Sizes in millimetres, heights from the pump's underside: a turbomolecular pump needs a rotor, 500 a year, that moves 1,800 L/s of nitrogen at 27,000 rpm, clockwise from the inlet, at up to 120 °C in corrosive exhaust. It runs in a Ø304 bore up to 364, between stator rows at 193–198, 210–215, 227–232 (bored Ø179), 244–250, 265.5–271.5 (Ø151), 287–297 (Ø129) and 316–327.5 (Ø111), and its lower end drives gas through a grooved ring bored Ø202.2 at 78 and Ø201.9 at 175. It hangs over a Ø128 column that ends at 274 with a 17 bevel and carries a Ø90 plate with screws up to 279.1, on a steel shaft's face at 291 with a Ø20 socket 14 deep, opened to Ø26 for its first 3, and eight M5 threads on Ø40, bolted from the inlet over a Ø66 balance ring; a landing shifts it 0.15 sideways.

At 27,000 rpm the 300 mm tips run at 424 m/s, so strength decides the material: 7075-T6, which still yields at about 360 MPa at 120 °C. A hand forging is roughed to a cup before hardening, so that it hardens through. It is then turned, its blades are milled on five axes, and it is nickel plated. Forging dies would not pay at 500 a year.

Eight rows flatten from 45° at the inlet, for speed, to 20°, for compression. The body is a bell, 3 mm clear of the column's side and 2.4 mm clear of the lower edge of its bevel. Its 200 mm skirt has a 6 mm wall and carries 2,810 × 274² = 211 MPa. At the rim, speed (0.29 mm), heat (0.23) and a landing (0.15) leave 0.43 mm of the 1.1 mm gap.

A 20.015 mm pilot presses into the socket; aluminium inside steel tightens with heat and speed. A central M10 thread lifts the rotor or jacks it off.

CAD program (build123d, mm):

```python
"""Rotor."""

from math import cos, pi, radians, sin, sqrt, tan
from build123d import *

TIP_R, HUB_R, RECESS_R, RECESS_Z, WEB_Z = 150, 49, 34, 309, 291
STUB_R = 8.5
STUB_Z = 333
BOSS_R = 12.5
BOSS_Z = 317
ROTOR_BOLT_R = 20
ROTOR_BOLT_COUNT = 8
PILOT_R, PILOT_L, PILOT_FILLET = 10, 12, 3  # the rotor's pilot stands in the shaft, and tightens with speed and heat
PILOT_GRIP = 0.015
BELL_GAP = 3
BELL_ZS = (125, 175, 258)
RECESS_FILLET, HUB_FILLET, WEB_FILLET, BELL_FILLET = 5, 2, 10, 40
SKIRT_R = 100
SKIRT_T = 6
SKIRT_Z = 78
ROTOR_ROWS = [(330, 22, 58, 16, 45, 9, 4), (299, 14, 66, 28, 35, 4, 1.5), (274, 10, 77, 36, 30, 4, 2),
              (252, 10, 77, 36, 27, 4.5, 2), (234, 7, 91, 36, 23, 4.5, 2), (217, 8, 91, 36, 20, 4, 2.5),
              (200, 8, 91, 36, 20, 4, 2.5), (184, 7, 103, 36, 20, 5, 2.5)]
STATORS = {"inlet": ((316,), 54, 22, 40, 1.5), "upper": ((287,), 63, 23, 34, 1.5),
           "middle": ((265.5, 244), 74, 31, 27, 1.2), "lower": ((227, 210, 193), 88, 29, 20, 1.2)}
COLUMN_R = 64
DOWN = (0, 0, -1)


def polar(r, angle, z=0):
    return r * cos(radians(angle)), r * sin(radians(angle)), z


def circle(r, count, z, start=0):
    return [polar(r, start + 360 * i / count, z) for i in range(count)]


def plain(places, along, d, depth, **more):
    return dict(holes=places, along=along, d=d, depth=depth, **more)


def tapped(places, along, size, length, depth=None, pitch=None, **more):
    pitch = pitch or {3: 0.5, 4: 0.7, 5: 0.8, 6: 1, 8: 1.25, 10: 1.5, 12: 1.75}[size]
    return plain(places, along, round(size - pitch, 1), depth or length + 3 * pitch,
                 tap=size, tap_depth=length, pitch=pitch, **more)


def section(points):
    """Half section about z. A point is (r, z), (r, z, chamfer) or (r, z, 0, radius)."""
    with BuildSketch() as sketch:
        Polygon(*[p[:2] for p in points], align=None)
        for r, z, *size in points:
            if any(size):
                corner = sketch.vertices().sort_by_distance((r, z))[0]
                (chamfer if size[0] else fillet)(corner, size[-1])
    return Plane.XZ * sketch.sketch


def drill(*patterns):
    """Cuts hole patterns into the part being built; threads stand at their major diameter."""
    for h in patterns:
        r, depth = h["d"] / 2, h["depth"]
        mouth, start = h.get("tap", h["d"]) / 2, h.get("counterbore", (0, 0))
        shape = [(0, 0), (start[0] / 2, 0), (start[0] / 2, start[1])] if start[0] else [(0, 0)]
        shape += [(mouth, start[1])]
        if h.get("tap_depth", depth) < depth:
            shape += [(mouth, h["tap_depth"]), (r, h["tap_depth"]), (r, depth)]
        else:
            shape += [(mouth, depth)]
        hole = revolve(section(shape + [(0, depth + r / tan(radians(59)))]), Axis.Z, mode=Mode.PRIVATE)
        with Locations(*[Plane(p, z_dir=h["along"]) for p in h["holes"]]):
            add(hole, mode=Mode.SUBTRACT)


def rotor_profile():
    hubs = [hub for rims, hub, *_ in STATORS.values() for _ in rims] + [SKIRT_R]
    top, pilot = ROTOR_ROWS[0][0] + ROTOR_ROWS[0][1], PILOT_R + PILOT_GRIP / 2
    points = [(RECESS_R, RECESS_Z, 0, RECESS_FILLET), (RECESS_R, top + 1.5, 1), (HUB_R, top + 1.5)]
    for (z, h, *_), above, below in zip(ROTOR_ROWS, [HUB_R] + hubs, hubs):
        points += [(above, z + h, 0, HUB_FILLET if z + h < top else 0), (TIP_R, z + h), (TIP_R, z), (below, z, 0, HUB_FILLET)]
    bell, inside, (low, middle, high) = COLUMN_R + BELL_GAP, SKIRT_R - SKIRT_T, BELL_ZS
    return points + [(SKIRT_R, SKIRT_Z), (inside, SKIRT_Z), (inside, low, 0, BELL_FILLET), (bell, middle, 0, BELL_FILLET),
                     (bell, high, 0, WEB_FILLET), (RECESS_R + 1, WEB_Z, 0, WEB_FILLET), (pilot, WEB_Z, 0, PILOT_FILLET),
                     (pilot, WEB_Z - PILOT_L, 1), (0, WEB_Z - PILOT_L), (0, STUB_Z), (STUB_R, STUB_Z, 1), (STUB_R, BOSS_Z, 0, 1),
                     (BOSS_R, BOSS_Z, 0.5), (BOSS_R, RECESS_Z, 0, HUB_FILLET)]


ROTOR = rotor_profile()
ROTOR_HOLES = plain(circle(ROTOR_BOLT_R, ROTOR_BOLT_COUNT, RECESS_Z), DOWN, 5.5, RECESS_Z - WEB_Z + 1)
LIFTING_TAP = tapped([(0, 0, STUB_Z)], DOWN, 10, 20, STUB_Z - WEB_Z + PILOT_L + 1)


def blade_gap(z, height, root, count, angle, root_land, tip_land):
    """The slanted gap between two blades. Upper edges lead: the rotor turns clockwise, seen from the inlet."""
    reach = TIP_R + 5
    near, far = root * tan(pi / count) - root_land / 2, reach * tan(pi / count) - tip_land / 2
    slope = (far - near) / (reach - root)
    with BuildPart() as gap:
        with BuildSketch(Plane.XY.offset(z + height / 2)) as plan:
            Polygon((root - near / slope, 0), (reach, -far), (reach, far), align=None)
            fillet(plan.vertices().sort_by(Axis.X)[0], near * (sqrt(1 + slope ** 2) + slope))
        lean = (0, -cos(radians(angle)), sin(radians(angle)))
        extrude(amount=(height / 2 + 0.5) / lean[2], dir=lean, both=True)
    return gap.part


with BuildPart() as rotor:
    revolve(section(ROTOR), Axis.Z)
    drill(ROTOR_HOLES, LIFTING_TAP)
    for row in ROTOR_ROWS:
        gap = blade_gap(*row)
        with PolarLocations(0, row[3]):
            add(gap, mode=Mode.SUBTRACT)

result = rotor.part
```
